At 40,000 rpm this shaft turns a dental bur and carries its chuck. Sizes in mm, z from its rear end.

- Drive shaft: 2.49 plug, 5.5 deep, cross pinned by 1 mm at z 1.4; a 2.1 stem goes on to z 14.6 as the bur's stop.
- Rear bearing: bore 4, z 5.5 to 9.5, with an M4 × 0.35 nut behind and a 0.4 clip ahead, in a 3.2 groove.
- Disc springs and chuck sleeve: bore 4.2, z 10.9 to 29.7. The springs press up to 107 N. Without a bur the sleeve must stop 0.6 further forward.
- Three gripping pins, 1.4 across, at z 28.
- Front bearing: bore 4, inner ring 4.9 outside, z 34.5 to 37.
- Front nut: 4.03 pilot bore to z 39.8, then M3.5 × 0.35. It needs the shaft to end by z 44.4.
- Bur shank: 2.334 to 2.350.

Torque 0.02 N m, pull 45 N. Steam and oil. 10,000 a year.

Everything that spins is centred on this piece, so it is one tube of stainless 420: turned, drilled from both ends, cross drilled, hardened and ground.

The bur sits directly in the shaft, in a 2.356 mm bore that leaves 0.006 to 0.022 mm of play. Only the front 21.7 mm has this size. The rear 22.5 mm is 2.5 mm wide, which takes the drive plug and shortens the fine bore. That bore is lapped by hand, a cost I accept.

A ground body of 4.18 mm centres springs and chuck sleeve. Three 1.5 mm side holes hold the pins. A 6.5 mm shoulder at z 30.3 stops the sleeve when no bur is in, and a 4.9 mm step seats the front bearing without touching its outer ring.

The wall is only 0.35 mm at the clip's groove. There the springs give at most 107 / 3.13 = 34 MPa of tension and the torque 5 MPa of shear, which is little. Necks behind both threads let the nuts seat fully.

CAD program (FreeCAD, mm):

```python
"""Spindle."""

import FreeCAD as App
import Part
from FreeCAD import Vector

EDGE = 0.1
CLOSE = 0.02
BEARING_BORE = 4
CLAMP_GAP = 0.3
REAR_BEARING_W = 4
FRONT_BEARING_W, FRONT_INNER_D = 2.5, 4.9
REAR_BEARING_AT, FRONT_BEARING_AT = 43, 72
CLIP_AT, NUT_AT = REAR_BEARING_AT + REAR_BEARING_W, FRONT_BEARING_AT + FRONT_BEARING_W
NUT_PILOT_L = 2.8
NUT_THREAD = 3.5
NECK_D, NECK_L, DOG_L = 3.05, 1.1, 0.5
REAR_NUT_L = 3
REAR_THREAD = 4
CROSS_PIN_AT = 38.9
DOWEL_D = 1
CLIP_GROOVE = 3.2
CLIP_GROOVE_W = 0.5
CLIP_W = 0.4
SPACER_L = 1.2
SPACER_CUP_L = 0.2
DISCS = 21
DISC_BORE = 4.2
DISC_FITTED = 0.41
STACK_AT = CLIP_AT + CLIP_W + SPACER_L - SPACER_CUP_L
CHUCK_AT = STACK_AT + DISCS * DISC_FITTED
CHUCK_L = 10.2
EMPTY_TRAVEL = 0.6
PINS, PIN_AT, PIN_HOLE = 3, 65.5, 1.5
SPINDLE_AT, SPINDLE_L, SPINDLE_D, STUB_D = 37.5, 44.2, DISC_BORE - CLOSE, 3.5
BUR_BORE, REAR_BORE, REAR_BORE_L = 2.356, 2.5, 22.5
SHOULDER_AT, SHOULDER_D, SHOULDER_L = CHUCK_AT + CHUCK_L + EMPTY_TRAVEL, 6.5, 0.8


def steps(*rows):
    """Half section of a stepped shaft or bore, from rows of (diameter, z at which it ends)."""
    points, start = [Vector(0, 0, 0)], 0
    for d, end in rows:
        points += [Vector(d / 2, 0, start), Vector(d / 2, 0, end)]
        start = end
    return Part.Face(Part.makePolygon([*points, Vector(0, 0, start), points[0]]))


def rims(shape, *circles):
    """Picks the round edges at each (diameter, z)."""
    return [e for e in shape.Edges if isinstance(e.Curve, Part.Circle) and any(
        abs(e.Curve.Radius - d / 2) + (e.Curve.Center - Vector(0, 0, z)).Length < 1e-3 for d, z in circles)]


journal, neck, tip = REAR_BEARING_AT + CLAMP_GAP, NUT_AT + NUT_PILOT_L - CLAMP_GAP, SPINDLE_AT + SPINDLE_L
rows = [(STUB_D, REAR_BEARING_AT - REAR_NUT_L), (REAR_THREAD, journal - NECK_L), (STUB_D, journal),
        (BEARING_BORE, CLIP_AT + CLIP_W - CLIP_GROOVE_W), (CLIP_GROOVE, CLIP_AT + CLIP_W), (SPINDLE_D, SHOULDER_AT),
        (SHOULDER_D, SHOULDER_AT + SHOULDER_L), (FRONT_INNER_D, FRONT_BEARING_AT), (BEARING_BORE, neck),
        (NECK_D, neck + NECK_L), (NUT_THREAD, tip - DOG_L), (NECK_D, tip)]

spindle = steps(*[(d, at - SPINDLE_AT) for d, at in rows]).revolve(Vector(0, 0, 0), Vector(0, 0, 1), 360)
spindle = spindle.cut(Part.makeCylinder(BUR_BORE / 2, SPINDLE_L))
spindle = spindle.cut(Part.makeCylinder(REAR_BORE / 2, REAR_BORE_L))
spindle = spindle.makeChamfer(EDGE, rims(
    spindle, (REAR_THREAD, REAR_BEARING_AT - REAR_NUT_L - SPINDLE_AT), (NUT_THREAD, SPINDLE_L - DOG_L),
    (REAR_BORE, 0), (BUR_BORE, SPINDLE_L)))

pin = Part.makeCylinder(PIN_HOLE / 2, SPINDLE_D, Vector(0, 0, PIN_AT - SPINDLE_AT), Vector(1, 0, 0))
for k in range(PINS):
    spindle = spindle.cut(pin.rotated(Vector(0, 0, 0), Vector(0, 0, 1), k * 360 / PINS))

cross_pin = Part.makeCylinder(DOWEL_D / 2, 2 * SPINDLE_D,
                              Vector(0, -SPINDLE_D, CROSS_PIN_AT - SPINDLE_AT), Vector(0, 1, 0))
spindle = spindle.cut(cross_pin)

result = spindle
Part.show(result)
```
